Floor of a wall-hung electrical guard. A separate gland plate is screwed under it and can be let down for wiring. Positions are from the wall, the centre line (x) and this floor's underside (z = 0, up positive).

- Cover round it: 91 wide inside, front inner face 93 from the wall, lower edge at z = 2. 3.2 mm rivets at z = 6: front x = ±27.5, sides 13 from the wall.
- The gland plate's upstand is 62 wide, 11 to 12.5 from the wall. Ears at its top, 72 wide, must go through when turned and catch when straight.
- Terminals, the nuts behind them and the gland nuts also pass, within x = ±31 and 9.5 to 43 from the wall.
- M4 gland plate screws: x = ±30.5 at 77 from the wall, x = ±38 at 29.
- M4 earth stud: x = 0, 81 from the wall.
- M5 wall screws: x = ±35, z = -9, within 2 mm.
- Cable pull: 150 N down, at x = 17, 29 from the wall.

The window settles this part. At 64 x 63 mm it lets the 62 mm upstand through with 1 mm a side and catches the 72 mm ears by 4 mm each. Its diagonal is 90 mm, so the ears go in corner to corner. It runs from 7.5 to 70.5 from the wall and is punched away whole.

The rest is a tray of 1 mm galvanised steel, punched on a turret and folded: three 13 mm lips up, and a 19 mm flange down with 6 x 12 mm slots for the wall screws. Beside the window only 13 mm of floor remains, but the side lips stiffen it, and the screws that take most of the cable pull sit 7 mm from them.

Sheet this thin holds no useful thread. The four screw holes are 5.4 mm for pressed-in M4 nuts, set on the upper face so that the pull seats them. The earth stud is pressed into a 4 mm hole.

The part in build123d (millimetres):

```python
"""Bottom plate."""

from build123d import *

T, BEND_R = 1, 1  # galvanised sheet, inside radius of its bends
SETBACK = T + BEND_R
WIDTH = 93
DEPTH = 94
FIT = 0.2  # play a side between the nested channels; the rivets draw it shut
INNER_W = WIDTH - 2 * (T + FIT)
INNER_D = DEPTH - T
FLAT_W = INNER_W - 2 * SETBACK
LIP = 13
FLANGE, FLANGE_R = 19, 6
WALL_SLOT, WALL_PITCH, WALL_SLOT_UP = (12, 6), 70, 10.5  # for M5 screws; slot centres 70 apart at z = -10.5, which take screws from z = -14 to -7
RIVET_HOLE = 3.4
RIVET_IN = 6
FRONT_RIVET_X = 27.5
SIDE_RIVET_Y = -13
STUD_HOLE = 4
M4_CLINCH_HOLE = 5.4
WINDOW, WINDOW_Y = (64, 63), -39
GLAND_Y = -29
HATCH_SCREWS = [(s * x, y) for x, y in ((30.5, -77), (38, GLAND_Y)) for s in (-1, 1)]
BOND_AT = (0, -81)


def folded(*corners, thickness=T):
    """Section of folded sheet, from the corners of its middle line; the inside radius grows with the thickness."""
    with BuildSketch() as section:
        with BuildLine():
            FilletPolyline(*corners, radius=(BEND_R / T + 0.5) * thickness)
        trace(line_width=thickness)
    return section.sketch


def channel(width, leg, way):
    """Section of a U, by its outside sizes, with its back on the sketch's x axis."""
    x = (width - T) / 2
    return folded((-x, way * leg), (-x, way * T / 2), (x, way * T / 2), (x, way * leg))


def end_plate(out):
    """Tray with three lips and a wall flange; its outer face is z = 0 and looks up (out = 1) or down (-1)."""
    front, middle = T / 2 - INNER_D, -out * T / 2
    with BuildPart() as plate:
        with BuildSketch(Plane.YZ):
            add(folded((front, -out * LIP), (front, middle), (-T / 2, middle), (-T / 2, out * FLANGE)))
        extrude(amount=FLAT_W / 2, both=True)
        fillet(plate.edges().filter_by(Axis.Y).group_by(lambda edge: out * edge.center().Z)[-1], FLANGE_R)
        with BuildSketch(Plane.XZ.offset(INNER_D / 2)):
            add(channel(INNER_W, LIP, -out))
        extrude(amount=INNER_D / 2 - SETBACK, both=True)
        with BuildSketch(Plane.XZ):
            with Locations([(s * WALL_PITCH / 2, out * WALL_SLOT_UP) for s in (-1, 1)]):
                SlotOverall(*WALL_SLOT, rotation=90)
            with Locations([(s * FRONT_RIVET_X, -out * RIVET_IN) for s in (-1, 1)]):
                Circle(RIVET_HOLE / 2)
        extrude(amount=DEPTH, mode=Mode.SUBTRACT)
        with BuildSketch(Plane.YZ):
            with Locations((SIDE_RIVET_Y, -out * RIVET_IN)):
                Circle(RIVET_HOLE / 2)
        extrude(amount=WIDTH, both=True, mode=Mode.SUBTRACT)
    return plate.part


with BuildPart() as plate:
    add(end_plate(-1))
    with BuildSketch():
        with Locations((0, WINDOW_Y)):
            Rectangle(*WINDOW)
        with Locations(HATCH_SCREWS):
            Circle(M4_CLINCH_HOLE / 2)
        with Locations(BOND_AT):
            Circle(STUD_HOLE / 2)
    extrude(amount=T, mode=Mode.SUBTRACT)

result = plate.part
```
